In a camera gimbal, the roll shaft must carry a cross tube that holds the whole camera yoke. Design the plate between shaft and tube.

Measure from the shaft's axis. The shaft ends in a 24 mm flange with four M3 threads on an 18 mm circle at 45 degrees, and a pilot 8 mm across and 1.5 mm high. On the plate's other face lie two clamps for the 25 mm tube, 13 mm either side of the axis along the tube. Their bosses are 15.5 mm either side across it, with 4.4 mm collars up to 1.3 mm high that locate them.

The camera and cradle weigh 33 N and hang 144 mm in front of the plate, so it takes 4.7 N m of bending. The same plate also closes a second pair of clamps elsewhere, under light load. That makes 1,200 a year.

Bending from a small round flange into four corner screws is what this plate is for. The moment gives 4.7 N m / 31 mm = 152 N on each row, or 76 N per screw. Each screw sits about 8 mm outside the flange's edge. Half the plate's width, 17 mm, at 2 mm thick has a section modulus of 11 mm3, so the stress is near 55 MPa. At 1.5 mm it would be near 98 MPa with 2.4 times the give, and that give would show as camera sag. I take 2 mm 6061-T6, which yields at 240 MPa.

The outline is a plain 39 x 34 mm rectangle with 4 mm corners, laser-cut and anodised. There is no window, because the flange covers the middle. The centre hole is 8.3 mm, to admit the pilot. Collar holes are 4.7 mm and flange holes 3.4 mm.

The model, in OpenSCAD:

```openscad
// Bar cage plate.

$fn = 96;

STOUT = 2;
EDGE = 4;  // screw centre to a plate's edge
M3_CLEAR = 3.4;
ARM_PITCH = 31;
COLLAR_HOLE = 4.7;
SIDE = ARM_PITCH / 2 + EDGE;  // half width of a plate
MAIN_BORE = 8;
FLANGE_PCD = 18;
PILOT_PLAY = 0.3;
CAGE_CLAMPS = 13;

end = CAGE_CLAMPS + EDGE;

module clamp_screws() {
    for (x = [-1, 1], y = [-1, 1])
        translate([x * ARM_PITCH / 2, y * CAGE_CLAMPS])
            children();
}

module bolt_circle(pcd) {
    for (a = [45:90:315])
        rotate(a)
            translate([pcd / 2, 0])
                children();
}

module rounded(size, radius) {
    offset(r = radius)
        offset(delta = -radius)
            square(size, center = true);
}

module flange_plate(size) {
    linear_extrude(STOUT)
        difference() {
            rounded(size, EDGE);
            circle(d = MAIN_BORE + PILOT_PLAY);
            clamp_screws()
                circle(d = COLLAR_HOLE);
            bolt_circle(FLANGE_PCD)
                circle(d = M3_CLEAR);
        }
}

flange_plate([2 * SIDE, 2 * end]);
```
